A soft robot leg, 20 mm deep, tends to fold sideways at its top layers under load; a guard on each side should prevent that while the leg still swings fore and aft. The guard hangs from a plate 1.6 mm thick, in a socket 4 mm deep that takes a section of 6 x 3 mm, with a slot 4.4 mm wide through the plate and 1.3 mm free above it. Its inner face stands 0.3 mm off the leg. Air tubes pass it on both sides: measured from the guard's centre line, a swing brings them to 5 mm at 28 mm below the plate and to 2 mm at 40 mm. The leg pushes with up to 2.6 N at that depth. The leg is filmed from this side, and 24 guards are needed a year.

The guard must not hide the leg, so it is clear acrylic. A flat outline suits laser cutting from 3 mm sheet, with no tooling for 24 pieces.

It reaches 40 mm down, the depth at which the leg pushes. The first 28 mm are 6 mm wide. Below that a straight strip would be struck, because the tubes swing in to 2 mm from the centre line and its half width is 3 mm. The sides therefore taper to a round tip of 1.2 mm radius.

The bending moment at the top is 2.6 N × 40 mm = 104 N mm. On a 6 x 3 mm section, 9 mm³, that is about 12 MPa, well below the strength of acrylic. The shoulders rest against the plate and set the height. A tab 4 mm wide and 2.6 mm long passes through the slot, stands 1 mm above the plate, and is glued there and in the socket.

The part in build123d (millimetres):

```python
"""Side pillar. Keeps the top layers in their plane; its shoulder is at y = 0."""

from build123d import *

PILLAR_W = 6
PILLAR_L = 40
PILLAR_T = 3
PILLAR_TAB = (4, 2.6)
PILLAR_STRAIGHT, PILLAR_R = 28, 1.2  # the tip tapers, so that the link tubes swing past it

with BuildPart() as pillar:
    with BuildSketch():
        half = [(PILLAR_W / 2, 0), (PILLAR_W / 2, -PILLAR_STRAIGHT), (PILLAR_R, PILLAR_R - PILLAR_L)]
        Polygon(*[(-x, y) for x, y in half], *half[::-1], align=None)
        with Locations((0, PILLAR_R - PILLAR_L)):
            Circle(PILLAR_R)
        Rectangle(*PILLAR_TAB, align=(Align.CENTER, Align.MIN))
    extrude(amount=PILLAR_T)

result = pillar.part
```
